Two of these arms raise a sewer crawler's camera, driven by a cross shaft. Sideways positions are from the crawler's middle.
- Lower end: the shaft's hexagon, 13.94 mm across flats, from 54.1 to 63.4. The lift housing's bush ends at 54 and the next part begins at 63.5. The arm must not wander on the shaft.
- Upper end, 200 mm away: a 10 mm pivot sleeve, free from 45 to 57, with two flanged plastic bushes of 12 mm outside diameter, 4 mm long including a flange of 1 mm.
- The housing reaches 22 mm ahead of the shaft. On the right it also stands out to 64.1, from 22 mm behind the shaft on, so the hub must turn in front of that.
- Peak torque on the shaft is 33 N m for both arms; let one arm survive all of it.
- Swing: level to 78 degrees up.
- Sewage and hose-down. 300 a year.

The two ends lie in different planes: the lower must pass outside the housing, the upper runs close beside the camera's carrier. So the arm is cranked by 8.1 mm, between 108 and 131 mm from the shaft.

It is milled on both sides from stainless 303, which leaves the crank solid, with no bend to spring back and spoil the 200 mm centres. The lower part is 9.3 mm thick and 24 mm wide. All 33 N m in one arm gives 33,000 / (9.3 x 24² / 6) = 37 MPa beside the hub.

The hub has a radius of 19 mm. Around the broached hexagon that leaves enough metal for an M5 set screw, which keeps the arm from wandering. The upper end is 9.8 mm thick; with both bush flanges it fills 11.8 of the sleeve's 12 mm.

The part in CadQuery (millimetres):

```python
"""Rear arm. Cranked outward to pass the lift housing.

Along x from the shaft's axis; z runs outward from the upper end's inner face, which is 46 from the crawler's middle."""

import cadquery as cq

LEAD_IN = 0.4
AXLE_HEX = 14
ARM_L = 200
ARM_X = 46
ARM_T = 9.8
REAR_ARM_W, REAR_HUB_R, CRANK_X, CRANK_AT = 24, 19, (54.1, 63.4), (108, 123)
PIVOT_BUSH_D = 12

inner, outer = (x - ARM_X for x in CRANK_X)

flat = (
    cq.Workplane("XY")
    .circle(REAR_HUB_R)
    .extrude(outer)
    .union(cq.Workplane("XY").center(ARM_L / 2, 0).slot2D(ARM_L + REAR_ARM_W, REAR_ARM_W).extrude(outer))
    .edges("|Z")
    .edges("<X")
    .fillet(20)
)
edge = (
    cq.Workplane("XZ")
    .polyline([
        (-30, inner),
        (CRANK_AT[0], inner),
        (CRANK_AT[0] + inner, 0),
        (ARM_L + 30, 0),
        (ARM_L + 30, ARM_T),
        (CRANK_AT[1] + outer - ARM_T, ARM_T),
        (CRANK_AT[1], outer),
        (-30, outer),
    ])
    .close()
    .extrude(30, both=True)
)
axle_hex = cq.Workplane("XY").polygon(6, AXLE_HEX, circumscribed=True).extrude(outer)
pivot_bush = cq.Workplane("XY").center(ARM_L, 0).circle(PIVOT_BUSH_D / 2).extrude(ARM_T)
set_screw = cq.Workplane("YZ", origin=(-REAR_HUB_R, 0, (inner + outer) / 2)).circle(5 / 2).extrude(REAR_HUB_R)

arm = (
    flat.intersect(edge)
    .cut(pivot_bush)
    .edges(cq.selectors.RadiusNthSelector(0))
    .chamfer(LEAD_IN)
    .cut(axle_hex)
    .cut(set_screw)
)

result = arm
```
